- Right wing panel with aileron, 311.5 mm long, 0.029 m² or more.
- Datum: the spar's axis at the root end; the chord plane runs through it.
- Spar: 5 mm tube, reaching 151.5 mm outboard; the wing slides off it by hand.
- Root fitting: a 1.3 mm cap on the upper skin, from 18 mm ahead to 79 mm aft, 15 mm outboard.
- Motor mount: axis 83 mm outboard, front face 44 mm ahead. Its 1.2 mm saddle is 40 mm wide and reaches 47 mm aft of that face above, 22 mm below.
- Servo: 20 x 8.3 x 18.5 mm, 27 mm over its lugs; aileron throw 24 degrees.
- Aileron horn: foot 6 x 11 x 1 mm, its middle 195 mm outboard and 53 mm aft, its underside 4.5 mm above the chord plane; below it a tab 1.4 x 8 mm, 4.6 mm deep.
- Three 1.3 mm motor wires with a 12 x 5.2 mm plug, and a servo lead with a 7.6 x 2.4 mm plug, hidden from above. They leave the root 23 mm ahead and 20 mm aft.
- Lift: 6.7 N, centred 147 mm outboard.
- Hard landings on grass; 10,000 a year.

I mould the panel solid in expanded polypropylene foam at 40 g/L, because it springs back after a knock. The chord runs from 124 to 89 mm before the rounded tip, which gives 0.033 m². The trailing edge is 3 mm thick so that beads fill it.

Foam cannot carry 6.7 N at 147 mm. A groove below takes a 6 mm carbon sleeve for the spar. Further out, a second groove takes a 3 x 1 mm carbon strip, 180 mm long, that overlaps the sleeve.

The aileron is 172 mm long and hangs on a foam web 1 mm thick and 3 mm long. At 24 degrees it strains by 0.5 x 0.42 / 3 = 7%, and no separate hinge is needed.

The servo drops into a pocket in the upper face. The wires run in 4.6 mm grooves underneath, and a 14 mm wide well, from 10 to 34 mm behind the mount's front face, lets the motor's plug through. Shallow recesses seat mount and fitting almost flush.

The model, in FreeCAD:

```python
"""Wing right, drawn as the left one and mirrored.

The origin lies on the chord plane and the aileron's hinge line, 194.8 mm outboard and 44.8 mm aft of the spar's root end.
X runs along the hinge line toward the root, 2 degrees off the spar; Y points aft and Z up.
"""

import math
import FreeCAD as App
import Part
from FreeCAD import Vector

GLUE = 0.1
ROOT_X = 28.5
SEAT_X = 27
EDGE = 3  # trailing edges are thick enough for the beads to fill them
WING_ROWS = [(26, 137.7, 262.2, 12.5, 6, 1), (44, 139.1, 261.4, 12.4, 5.9, 1), (62, 140.5, 260.7, 11.5, 5.6, 0),
             (112, 144.4, 258.5, 10.7, 5.1, 0), (196, 151, 255, 9.6, 4.4, 0), (340, 162.2, 248.9, 7.7, 3.2, 0)]
WING_STATIONS = [ROOT_X, 34, 40, 45, 50, 55, 60, 66, 75, 90, 112, 140, 175, 210, 245, 274, 294, 307]
WING_TIP = (21, 23, 4)  # the rounded tip: its width, and how far it draws in the leading and the trailing edge
ROD_X, HINGE_Y, HINGE_SWEEP = 223.3, 218.8, 2  # the hinge line where the pushrod crosses it
AILERON_L, AILERON_CHORD, SLIT = 174, 35, 1.8
WEB, GROOVE_ROOT, GROOVE_ANGLE = 1, 3, 8  # the foam hinge: the closing mould squeezes the web dense, and full throw strains it by 7 %
SPAR_Y = 174
SPAR_L = 360
SLEEVE_D = 6
SLEEVE_L = SPAR_L / 2 - ROOT_X
STRIP_W = 1
WING_STRIP_L = 180
WING_STRIP_AT = (138, 164, 0.3)
STRIP_SWEEP = 3
MOTOR_WAY_Y, MOTOR_WAY_SWEEP, SERVO_WAY_Y, WAY_W, WAY_TOP = 151, 4, 194, 4.6, -0.5  # wire grooves under the wing
MOTOR_WELL, SERVO_WELL = (14, 10, 34, 0.5), 9.5  # pass the plugs: width, front, rear and top behind the firewall; length under the servo
AILERON_SERVO_Y, AILERON_SERVO_Z, AILERON_HORN_Z = -32, 5, 4.5  # from the hinge line
ARM_WELL = (5, -9, 17)  # outboard of the arm, ahead of and behind the servo's axis
FITTING_PLAN = [(SEAT_X, 156), (43.5, 172), (41.5, 238), (ROOT_X, 253), (SEAT_X, 253)]
FITTING_WALL = 1.3
FITTING_PROUD = 0.25
PLAY = 0.2
DRAFT = 1
MOTOR_X, FIREWALL_Y = 111.5, 130
SADDLE_SUNK = 0.85
SADDLE_FLARE = 0.02
SADDLE_PLAN = [(20, 8), (18.7, 31), (13.2, 47)]  # from the firewall
SADDLE_CHIN = 22  # its length under the wing, which leaves the wire groove open
SERVO_L, SERVO_W, SERVO_H, SERVO_AXIS, SERVO_BOSS_D, SERVO_BOSS_H = 20, 8.3, 18.5, 4.2, 7.6, 3  # 4.3 g servo
SERVO_LUGS = 27
SERVO_LUG_Z = 14
SERVO_LUG_T = 1
ARM_Z = 25
ROD_STEP = 5
HORN_T = 1.4
HORN_Y = 6.5
HORN_FOOT, HORN_FOOT_Y, HORN_TAB = (6, 11, 1), 2.2, (8, 4.6)


def tan(degrees):
    return math.tan(math.radians(degrees))


def between(rows, at):
    """The row at that station, on curves that pass through the rows and never overshoot them."""
    rates = [[(v - u) / (b[0] - a[0]) for u, v in zip(a, b)] for a, b in zip(rows, rows[1:])]
    slopes = [rates[0], *([2 * p * q / (p + q) if p * q > 0 else 0 for p, q in zip(a, b)] for a, b in zip(rates, rates[1:])), rates[-1]]
    k = min(max(sum(r[0] <= at for r in rows) - 1, 0), len(rows) - 2)
    h = rows[k + 1][0] - rows[k][0]
    t = (at - rows[k][0]) / h
    return [(1 + 2 * t) * (1 - t) ** 2 * a + t * (1 - t) ** 2 * h * p + t * t * (3 - 2 * t) * b + t * t * (t - 1) * h * q
            for a, b, p, q in zip(rows[k], rows[k + 1], slopes[k], slopes[k + 1])]


def closed_spline(points, corners=()):
    """A smooth curve through the points, closed by straight lines through the corners."""
    back = [Vector(*p) for p in (points[-1], *corners, points[0])]
    curve = Part.BSplineCurve()
    curve.interpolate(Points=[Vector(*p) for p in points], Parameters=[float(k) for k in range(len(points))])
    return Part.Wire([curve.toShape(), *(Part.LineSegment(a, b).toShape() for a, b in zip(back, back[1:]))])


def prism(outline, way):
    """A polygon, extruded along the vector."""
    points = [Vector(*p) for p in outline]
    return Part.Face(Part.makePolygon(points + points[:1])).extrude(way)


def block(x0, x1, y0, y1, z0, z1):
    return Part.makeBox(x1 - x0, y1 - y0, z1 - z0, Vector(x0, y0, z0))


def both_sides(plan, grow=0):
    """The whole outline of a plan whose left side is listed from front to rear."""
    left = [(x + grow, y + grow * ((k == len(plan) - 1) - (k == 0))) for k, (x, y) in enumerate(plan)]
    return left + [(-x, y) for x, y in left[::-1]]


def other_hand(shape):
    return shape.mirror(Vector(0, 0, 0), Vector(1, 0, 0))


def thickness_share(u):
    """The NACA four-digit thickness at that share of the chord; 1 at its greatest."""
    return 10 * (0.2969 * math.sqrt(u) - 0.126 * u - 0.3516 * u ** 2 + 0.2843 * u ** 3 - 0.1036 * u ** 4)


def airfoil(row, reach=1, grow=0):
    """Points (y, z) from the upper trailing edge round the nose to the lower one."""
    _, front, rear, above, below, fairing = row
    points = []
    for k in range(-14, 15):
        u = reach * (1 - math.cos(k * math.pi / 14 * 0.8)) / (1 - math.cos(math.pi * 0.8))
        height = thickness_share(u)
        if k < 0 and u > 0.3:
            height += fairing * max(1 - ((u - 0.3) / 0.7) ** 9 - 0.17 * (u - 0.3) - height, 0)
        points.append((front + u * (rear - front), above * height + u * EDGE / 2 if k < 0 else -below * height - u * EDGE / 2))
    if not grow:
        return points
    ways = [Vector(b[0] - a[0], b[1] - a[1], 0).normalize() for a, b in zip([points[0], *points], [*points[1:], points[-1]])]
    return [(y + grow * w.y, z - grow * w.x) for (y, z), w in zip(points, ways)]


def panel_rows(rows, stations, tip):
    """The rows of a flying surface at its stations and round its tip."""
    width, nose, tail = tip
    laid = [between(rows, x) for x in stations]
    for angle in map(math.radians, (0, 17, 32, 46, 58, 69, 78, 85)):
        x, front, rear, above, below, _ = between(rows, rows[-1][0] - width * (1 - math.sin(angle)))
        drawn, thin = 1 - math.cos(angle), math.cos(angle) ** 0.55
        laid.append((x, front + nose * drawn, rear - tail * drawn ** 2, above * thin, below * thin, 0))
    return laid


def panel(rows):
    return Part.makeLoft([closed_spline([(row[0], y, z) for y, z in airfoil(row)]) for row in rows], True, False, False, 8)


def hinge_grooves(x0, x1, web=WEB):
    """The two V grooves that leave a foam hinge along X at y = z = 0."""
    depth = 12
    mouth = GROOVE_ROOT / 2 + depth * tan(GROOVE_ANGLE)
    vee = [(-GROOVE_ROOT / 2, web / 2), (GROOVE_ROOT / 2, web / 2), (mouth, web / 2 + depth), (-mouth, web / 2 + depth)]
    return [prism([(x0, y, way * z) for y, z in vee], Vector(x1 - x0, 0, 0)) for way in (1, -1)]


def surface_cuts(length):
    """What frees a control surface: the hinge grooves and a slit at each end. The length is between the middles of the slits."""
    slits = [block(x - SLIT / 2, x + SLIT / 2, -GROOVE_ROOT / 2 - 0.6, AILERON_CHORD + 10, -12, 12) for x in (-length / 2, length / 2)]
    upper, lower = hinge_grooves(-(length + SLIT) / 2, (length + SLIT) / 2)
    return upper.multiFuse([lower, *slits]).removeSplitter()


def horn_seat(x, z):
    """The recess for a horn's foot and the slot for its tab, behind a hinge line at y = 0."""
    y, (width, length, _) = HORN_Y + HORN_FOOT_Y, HORN_FOOT
    return [block(x - width / 2 - GLUE, x + width / 2 + GLUE, y - length / 2 - GLUE, y + length / 2 + GLUE, z, z + 8),
            block(x - HORN_T / 2 - GLUE, x + HORN_T / 2 + GLUE, y - HORN_TAB[0] / 2 - GLUE, y + HORN_TAB[0] / 2 + GLUE, -8, z + 1)]


def under_groove(start, length, width, top, sweep=0):
    """A groove in an underside, open downward, that runs outboard from start (x, y)."""
    flare = width / 2 + (top + 9) * tan(DRAFT)
    groove = prism([(0, -flare, -9), (0, flare, -9), (0, width / 2, top), (0, -width / 2, top)], Vector(length, 0, 0))
    place = App.Placement(Vector(start[0], start[1], 0), App.Rotation(Vector(0, 0, 1), sweep))
    return groove.transformed(place.toMatrix())


def round_groove(x0, x1, y, z, d):
    """A groove in an underside with a round floor for a rod or tube."""
    r = (d + GLUE) / 2
    left, right = Vector(x0, y - r, z), Vector(x0, y + r, z)
    floor = Part.Arc(left, Vector(x0, y, z + r), right).toShape()
    sides = Part.makePolygon([right, Vector(x0, y + r, z - 12), Vector(x0, y - r, z - 12), left])
    return Part.Face(Part.Wire([floor, *sides.Edges])).extrude(Vector(x1 - x0, 0, 0))


HINGE_LINE = App.Placement(Vector(ROD_X, HINGE_Y, 0), App.Rotation(Vector(0, 0, 1), -HINGE_SWEEP))  # a wing's own axes, on the chord plane
MOUNT_ON_WING = Vector(MOTOR_X, FIREWALL_Y, 0)


def saddle_form(grow):
    """The wing's nose beside the motor, grown by so much and opening aft for draft, from the firewall's centre."""
    wires = []
    for x in (-23, 23):
        row = between(WING_ROWS, MOTOR_X + x)
        points = [(x, y - FIREWALL_Y, z + math.copysign(SADDLE_FLARE * max(y - row[1], 0), z)) for y, z in airfoil(row, 0.33, grow)]
        wires.append(closed_spline(points, [(x, 80, p[2] + math.copysign(1, p[2])) for p in (points[-1], points[0])]))
    return Part.makeLoft(wires, True, True)


def saddle_room(grow=0, top=15):
    """The space that the mount keeps to, seen from above and from the side."""
    outline = both_sides([(SADDLE_PLAN[0][0] + 0.5, -4), *SADDLE_PLAN], grow)
    plan = prism([(x, y, -16) for x, y in outline], Vector(0, 0, top + 17))
    chin = SADDLE_CHIN + grow
    side = [(-3, -14), (chin, -12), (chin, 0), (60, 0), (60, top), (-3, top)]
    return plan.common(prism([(-25, y, z) for y, z in side], Vector(50, 0, 0)))


def root_form(lift):
    """The wing's root section as a bar along the span, lifted by so much."""
    points = [(SEAT_X - 2, y, z + lift) for y, z in airfoil(between(WING_ROWS, 36))]
    return Part.Face(closed_spline(points[:12], [(SEAT_X - 2, points[k][1], -9) for k in (11, 0)])).extrude(Vector(25, 0, 0))


def fitting_room(grow, z):
    plan = [(x + grow if x > SEAT_X else x, y + grow * (-1 if y < SERVO_WAY_Y else 1), z) for x, y in FITTING_PLAN]
    return prism(plan, Vector(0, 0, 20))


def aileron_servo_place():
    """Where the left aileron's servo lies, in the wing's own axes: output outboard and forward."""
    return Vector(-ROD_STEP / 2 - ARM_Z, AILERON_SERVO_Y, AILERON_SERVO_Z)


def servo_pocket():
    """Pocket for the servo, its lugs and its arm."""
    foot, floor = aileron_servo_place().x, AILERON_SERVO_Z - SERVO_W / 2
    middle = AILERON_SERVO_Y - SERVO_AXIS + SERVO_L / 2

    def room(x, y, length, width):
        return block(x - length / 2, x + length / 2, y - width / 2, y + width / 2, floor, floor + 12)

    body = room(foot + SERVO_H / 2, middle, SERVO_H + 2 * GLUE, SERVO_L + 2 * GLUE)
    lugs = room(foot + SERVO_LUG_Z + SERVO_LUG_T / 2, middle, SERVO_LUG_T + 2 * GLUE, SERVO_LUGS + 2 * GLUE)
    boss = room(foot + SERVO_H + SERVO_BOSS_H / 2, AILERON_SERVO_Y, SERVO_BOSS_H + 2, SERVO_BOSS_D + 2 * GLUE)
    arm = block(foot + SERVO_H + SERVO_BOSS_H, foot + ARM_Z + ARM_WELL[0],
                AILERON_SERVO_Y + ARM_WELL[1], AILERON_SERVO_Y + ARM_WELL[2], floor, floor + 12)
    return body.multiFuse([lugs, boss, arm]).removeSplitter()


def wing_outside():
    """The left wing with the cuts round its aileron, the horn's seat, and all that is open upward or forward."""
    wing = panel(panel_rows(WING_ROWS, WING_STATIONS, WING_TIP))
    saddle = saddle_room(GLUE).cut(saddle_form(-SADDLE_SUNK - GLUE / 2))
    wing = wing.cut(saddle.translated(MOUNT_ON_WING))
    wing = wing.cut(fitting_room(GLUE, 2).cut(root_form(FITTING_PROUD - FITTING_WALL - GLUE / 2)))
    wing = wing.transformed(HINGE_LINE.inverse().toMatrix())
    wing = wing.cut(surface_cuts(AILERON_L))
    wing = wing.cut(horn_seat(0, AILERON_HORN_Z))
    return wing.cut(servo_pocket())


def wing_grooves():
    """The grooves in the underside for the spar's sleeve, the stiffener and the wires, and the wells for the plugs."""
    start = ROOT_X - 2
    servo_x = HINGE_LINE.multVec(aileron_servo_place()).x
    width, front, rear, top = MOTOR_WELL
    grooves = [round_groove(start, ROOT_X + SLEEVE_L + PLAY, SPAR_Y, 0, SLEEVE_D),
               under_groove((WING_STRIP_AT[0] - 0.5, WING_STRIP_AT[1]), WING_STRIP_L + 1, STRIP_W + GLUE, WING_STRIP_AT[2], STRIP_SWEEP),
               under_groove((start, MOTOR_WAY_Y), MOTOR_X - start, WAY_W, WAY_TOP, MOTOR_WAY_SWEEP),
               block(MOTOR_X - width / 2, MOTOR_X + width / 2, FIREWALL_Y + front, FIREWALL_Y + rear, -9, top),
               under_groove((start, SERVO_WAY_Y), servo_x - 2 - start, WAY_W, WAY_TOP),
               under_groove((servo_x - 6, SERVO_WAY_Y), 6 + SERVO_WELL, WAY_W + 1, AILERON_SERVO_Z - SERVO_W / 2 + 0.3)]
    return [groove.transformed(HINGE_LINE.inverse().toMatrix()) for groove in grooves]


def make_wing_left():
    return wing_outside().cut(wing_grooves())


result = other_hand(make_wing_left())
Part.show(result)
```
